Each back fin of our lionfish is a flow cell made of two bonded skins, and it is also the reservoir for a side fin. Design the skin on the cathode side. It has to give and take 24 mL of liquid with as little suction as possible. The fin has five tall spines that should stand upright in water, so keep their tips light.

Take X aft from a point 0.95 mm ahead of the fin's front lower corner, Y up, and Z = 0 on the bonded face. The foot stands in a trough that can be up to 110 mm long. Spines may rise 135 mm, and this skin may be 10 mm thick. A 4 mm tube is glued in from below at X 10.5, Z 3.4. A 0.25 mm wire leaves downwards at X 5 on the bonded face. A 1 mm felt lies just behind that face; the membrane sits in the other skin. Four a year.

To pass 24 mL with little suction, the skin itself must move. I mould it in silicone, 8 mm thick, and hollow it 7.2 mm deep. That leaves a 0.8 mm diaphragm; a 3 mm floor would be (3 / 0.8)³, about 50 times, as stiff in bending. A rim 3.5 mm wide round the recess takes the bond.

The spines are 112 to 122 mm long and 13 to 20 wide, and fan out from 6 degrees forward to 53 aft on a common foot. The recess stops 28 mm short of each tip. Beyond a 3.5 mm wall lies a separate air pocket 5 mm deep, which holds the spine up.

The felt rests on a 1 mm ledge, clear of the diaphragm. The tube's port is 4.1 mm with a lead-in, and a shallow notch lets the wire out.

The model, in CadQuery:

```python
"""Dorsal cathode skin."""

import math
import cadquery as cq

RIM = 3.5  # silicone round a recess
LEDGE = 1  # carries the felt clear of the floor
FELT_T = 1
CATHOLYTE = 5  # depth of the liquid
NOTCH = 0.35  # a collector's room over its felt, and its way through the rim, which the seam's adhesive fills
FLOOR = 3  # the skin under a recess, before DEEPER hollows it further
DEEPER = 2.2
PORT_D, PORT_LEAD = 4.1, 0.5  # a glued tube's seat and its lead-in
SKIN_EDGE = 1.2
SPINES = [(10.5, -6, 19, 112), (33, 4, 20, 120), (55.5, 13, 20, 121), (77, 25, 18, 120), (97, 53, 13, 122)]
DORSAL_BASE = 11.5
FLOAT_L = 28  # the air pocket in each tip
DORSAL_PORT, DORSAL_EXIT = (10.5, 3.4), 5
SKIN_T = FLOOR + CATHOLYTE


def inset(body, amount, height):
    """A prism on the body's underside, smaller than it all round."""
    return body.faces("<Z").wires().toPending().offset2D(-amount, "arc").extrude(height, combine=False)


def spine(foot, rake, width, start, end, tip=False):
    right, left = (end - 0.45 * width, end + 0.1 * width) if tip else (end, end)
    body = (
        cq.Workplane("XY")
        .polyline([(-width / 2, start), (width / 2, start), (width / 2, right), (-width / 2, left)])
        .close()
        .extrude(SKIN_T)
    )
    if tip:
        for x, y, radius in ((width / 2, right, width * 0.7), (-width / 2, left, width / 5)):
            body = body.edges(cq.selectors.NearestToPointSelector((x, y, SKIN_T / 2))).fillet(radius)
    return body.rotate((0, 0, 0), (0, 0, 1), -rake).translate((foot, 0, 0))


def dorsal_blank(tips=True):
    corners = [(SPINES[0], 0), (SPINES[-1], 0), (SPINES[-1], DORSAL_BASE), (SPINES[0], DORSAL_BASE)]
    blank = (
        cq.Workplane("XY")
        .polyline([(foot + y * math.tan(math.radians(rake)), y) for (foot, rake, _, _), y in corners])
        .close()
        .extrude(SKIN_T)
    )
    for foot, rake, width, length in SPINES:
        blank = blank.union(spine(foot, rake, width, -width, length if tips else length - FLOAT_L + RIM, tips))
    below = cq.Workplane("XY").box(600, 100, 4 * SKIN_T).translate((0, -50, 0))
    return blank.cut(below)


def recess():
    """The room in the skin: the felt's seat, the liquid's depth and the collector's notch."""
    cell = dorsal_blank(False)
    notch = (
        cq.Workplane("XY", origin=(DORSAL_EXIT, RIM / 2, 0))
        .box(NOTCH, RIM + 1, NOTCH, centered=(True, True, False))
    )
    return (
        inset(cell, RIM, NOTCH + FELT_T)
        .union(inset(cell, RIM + LEDGE, CATHOLYTE + DEEPER))
        .union(notch)
    )


def dorsal_port():
    """A tube's seat along Y, with a lead-in at its mouth."""
    radius, mouth = PORT_D / 2, PORT_D / 2 + PORT_LEAD
    length = RIM + LEDGE + 1
    return (
        cq.Workplane("XY", origin=(DORSAL_PORT[0], 0, DORSAL_PORT[1]))
        .polyline([(0, -1), (mouth, -1), (mouth, 0), (radius, PORT_LEAD), (radius, length), (0, length)])
        .close()
        .revolve(360, (0, 0, 0), (0, 1, 0))
    )


def make_dorsal_skin():
    skin = dorsal_blank().faces(">Z").edges().fillet(SKIN_EDGE)
    skin = skin.cut(recess())
    for foot, rake, width, length in SPINES:
        skin = skin.cut(inset(spine(foot, rake, width, length - FLOAT_L, length, True), RIM, CATHOLYTE))
    return skin.cut(dorsal_port())


result = make_dorsal_skin()
```
